- Links a servo motor to the innermost of three concentric drive lines in a robot's forearm.
- Datum: shoulder of the motor's shaft; distances run forward.
- Motor shaft: 22 mm, 50 mm long, with a 6 mm wide key from 5 to 45 mm that stands out to 14 mm radius. The motor must pull off straight to the rear.
- Surrounding hub: bore 37 mm up to 56.5 mm, then 25 mm up to 199 mm; it turns at another speed.
- Bearing: 20 x 32 x 7 mm at 199 to 206 mm.
- Drive tube: 15 mm socket from 207 mm, free for 30 mm, pressed on cold.
- Torque: 28 N m at peak.
- Yearly need: 300.

Long, slender and round, this shaft is turned from 42CrMo4, and its bearing and tube seats are ground.

The rear end is a 34 mm sleeve with a 22 mm bore. One 6 mm slot, open to the rear, runs through one side of its wall. The key slides into it, so the motor comes off without tools inside the forearm. At 28 N m the key presses with 2.5 kN, about 21 MPa on its flank. The sleeve ends at 55 mm, inside the wider part of the hub's bore.

From there a 20.01 mm shaft runs 152 mm forward. It clears the hub's narrow bore by 2.5 mm all round and seats the bearing at its front end.

The last 30 mm are a 15.03 mm stub for the tube's press fit. It is the weakest section, and peak torque twists it to 42 MPa.

The model, in CadQuery:

```python
"""A6 coupling shaft. Z runs forward, and the shoulder of the motor's shaft lies at z = -212."""

import cadquery as cq

JOURNAL = 0.01  # oversize of a k5 journal
LARGE_KEY = 6
EDGE = 0.5

MOTOR_SHAFT_D, MOTOR_SHAFT_L = 22, 55
MOTOR_COLLAR = 5  # the shaft's shoulder stands this far out of the flange
MOTOR_FACE = -217
HUB_BEARING = (50, 72, 12)
TUBE_BEARING = (35, 47, 7)
COUPLING_BEARING = (20, 32, 7)
BULKHEAD_X = -133
HUB_SPREAD = 40
PULLEY_START, MOTOR_SHAFT_END = MOTOR_FACE + MOTOR_COLLAR, MOTOR_FACE + MOTOR_SHAFT_L
STUB = 30
A4_TUBE_START = BULKHEAD_X + HUB_SPREAD + HUB_BEARING[2]
A5_TUBE_START = A4_TUBE_START + STUB + TUBE_BEARING[2] + 1
A6_TUBE_START = A5_TUBE_START + STUB + COUPLING_BEARING[2] + 1
A6_TUBE_SOCKET, A6_TUBE_TIGHT = 15, 0.03

COUPLING_D, COUPLING_END, COUPLING_SLOT = 34, MOTOR_SHAFT_END + 5, 49
COUPLING_START = PULLEY_START + 1

# Coupling, bearing journal and the stub that enters the tube
shaft = (
    cq.Workplane("XY", origin=(0, 0, COUPLING_START))
    .circle(COUPLING_D / 2)
    .extrude(COUPLING_END - COUPLING_START)
    .edges("%CIRCLE")
    .chamfer(EDGE)
    .faces(">Z")
    .workplane()
    .circle((COUPLING_BEARING[0] + JOURNAL) / 2)
    .extrude(A6_TUBE_START - COUPLING_END)
    .faces(">Z")
    .edges()
    .chamfer(EDGE)
    .faces(">Z")
    .workplane()
    .circle((A6_TUBE_SOCKET + A6_TUBE_TIGHT) / 2)
    .extrude(STUB)
    .faces(">Z")
    .edges()
    .chamfer(1)
)

# Bore for the motor's shaft
shaft = (
    shaft.faces("<Z")
    .workplane()
    .hole(MOTOR_SHAFT_D, MOTOR_SHAFT_END + 1 - COUPLING_START)
    .faces("<Z")
    .edges(cq.selectors.RadiusNthSelector(0))
    .chamfer(EDGE)
)

# Key slot through one wall
slot = (
    cq.Workplane(cq.Plane((0, 0, PULLEY_START), (0, 0, 1), (1, 0, 0)))
    .slot2D(2 * COUPLING_SLOT, LARGE_KEY)
    .extrude(COUPLING_D)
)

result = shaft.cut(slot)
```
